This shaft carries the turn of a height motor out of a robotic mower's sealed housing to the crank that lifts the cutting deck. It is also the pivot of the deck's upper link.

Positions along its axis, from the mower's centreline:
- Coupling: bore 8.8 mm, from 13 to 25.5 mm, with a 3 mm cross pin at 20 mm. The motor's own shaft ends at 13 mm.
- Housing wall: 8.15 mm hole; a V-ring for 8 mm shafts seals against its outer face at 41.4 mm.
- Supports: 8.15 mm holes at 53 to 57 and 104 to 108 mm.
- Link eyes: 8.2 mm holes between the supports.
- Crank: 3 mm cross pin at 80.5 mm.
- Torque 3.5 N m, slow part turns; wet grass outside the wall.
- It is pushed in from the outer end, through the seal.
- 20,000 a year.

Holes, seal and link all suit one diameter, so the shaft is plain bar of 7.98 mm with no shoulders. It can then slide in from outside through everything in one move. The two cross pins drive it and also hold it along its axis.

At 3.5 N m the bar sees 3,500 / (π × 8³ / 16 − 3 × 8² / 6) = 51 MPa in torsion at its pin holes. The pins are harder worked: 3,500 / 8 = 440 N on 7.1 mm², or 62 MPa. Both are modest for steel.

Grass sap and water rule out plain steel, and the seal's grip needs a smooth surface that stays smooth. Stainless 303 is ground as bar and cuts easily, so the lathe only faces and chamfers the ends; the two holes follow in a jig.

The shaft runs from 13.5 to 111 mm, just clear of the motor's shaft and 3 mm past the last support. Its inner end has a long 1 mm chamfer, so that it opens the V-ring without cutting it. The pin hole at 20 mm slides through the ring too, and sharp edges there could nick it. Both mouths of that hole are therefore rounded by 0.2 mm after drilling and left free of burrs. The hole at 80.5 mm never reaches the ring.

The part in CadQuery (millimetres):

```python
"""Height shaft."""

import cadquery as cq

PIN_D = 8
LINK_Y = 80.5
HEIGHT_SHAFT = (13.5, 111)
HEIGHT_PINS = (20, LINK_Y)
MOUTH_R = 0.2  # at both mouths of the inner pin hole, which slides through the V-ring

RUNNING_D = PIN_D - 0.02

start, end = HEIGHT_SHAFT

shaft = (
    cq.Workplane("XY", origin=(0, 0, start))
    .circle(RUNNING_D / 2)
    .extrude(end - start)
    .faces("<Z").edges().chamfer(1)
    .faces(">Z").edges().chamfer(0.5)
)

pin_holes = (
    cq.Workplane("XZ")
    .pushPoints([(0, at) for at in HEIGHT_PINS])
    .circle(3 / 2)
    .extrude(5, both=True)
)
shaft = shaft.cut(pin_holes)

result = (
    shaft.edges("not %LINE")
    .filter(lambda e: abs(e.Center().z - HEIGHT_PINS[0]) < 2)
    .fillet(MOUTH_R)
)
```
